This is the moving plate of a 24 V holding brake. Springs push it onto a friction disc, and an electromagnet pulls it back. Datum: the magnet's pole face.

- Magnet: inner pole 16 to 26 mm diameter, coil groove 26 to 41, outer pole beyond.
- Space from pole face to the fixed counter plate: 7.4 mm, shared with a 4.00 mm friction disc; 0.2 mm of travel must remain.
- Disc linings: 26 to 42 mm diameter.
- Three springs, 5 mm across, 14.5 N each, on a 49 mm circle at 100°.
- Three fixed posts, 6 mm across, on the same circle at 70°, stop it from turning. Three M3 screws pass at 15°.
- Centre: a turning hub, 18.5 mm over its corners. Outside: a 58 mm bore.
- Braking torque on this plate: 0.26 N m.
- 400 a year.

The plate must carry magnetic flux, so it is soft mild steel. Its outline is flat, which makes it a laser-cut part, ground on both faces because they set the air gap.

Thickness follows from the space: 7.4 − 4.0 − 0.2 = 3.2 mm. That is enough for the flux. At 26 mm diameter the plate offers π × 26 × 3.2 = 261 mm², more than the 217 mm² of inner pole that it covers.

The outside is 55 mm, which reaches past the springs and clears the housing by 1.5 mm. The 20 mm bore clears the hub's corners.

Three slots, 6.3 mm wide and open at the rim, slide on the 6 mm posts. Each post takes 0.26 / (3 × 0.0245) = 3.5 N, so the plain cut edge serves as a guide. Three 4 mm slots let the M3 screws pass.

The model, in OpenSCAD:

```openscad
// Brake armature.
//
// z = 0 is the face towards the magnet, 0.2 mm off the pole face while the brake holds.
// z points to the friction disc, and angles run anticlockwise as seen from the disc.

$fn = 192;

// Hole circles: [diameter, count, first angle]
BRAKE_SCREWS = [49, 3, 15];
SCREW_NOTCH_W = 4;
COUNTER_SCREWS = [49, 3, 70];
PLATE_D = 55;
PLATE_BORE = 20;
ARMATURE_T = 3.2;
BUSH_D = 6;
BUSH_PLAY = 0.3;

// Slots that run outward from a hole circle.
module notches(hole_circle, width) {
    d = hole_circle[0];
    count = hole_circle[1];
    first = hole_circle[2];
    for (i = [0 : count - 1])
        rotate(first + i * 360 / count)
            hull()
                for (x = [d / 2, d / 2 + width])
                    translate([x, 0]) circle(d = width);
}

linear_extrude(height = ARMATURE_T)
    difference() {
        circle(d = PLATE_D);
        circle(d = PLATE_BORE);
        notches(COUNTER_SCREWS, BUSH_D + BUSH_PLAY);
        notches(BRAKE_SCREWS, SCREW_NOTCH_W);
    }
```
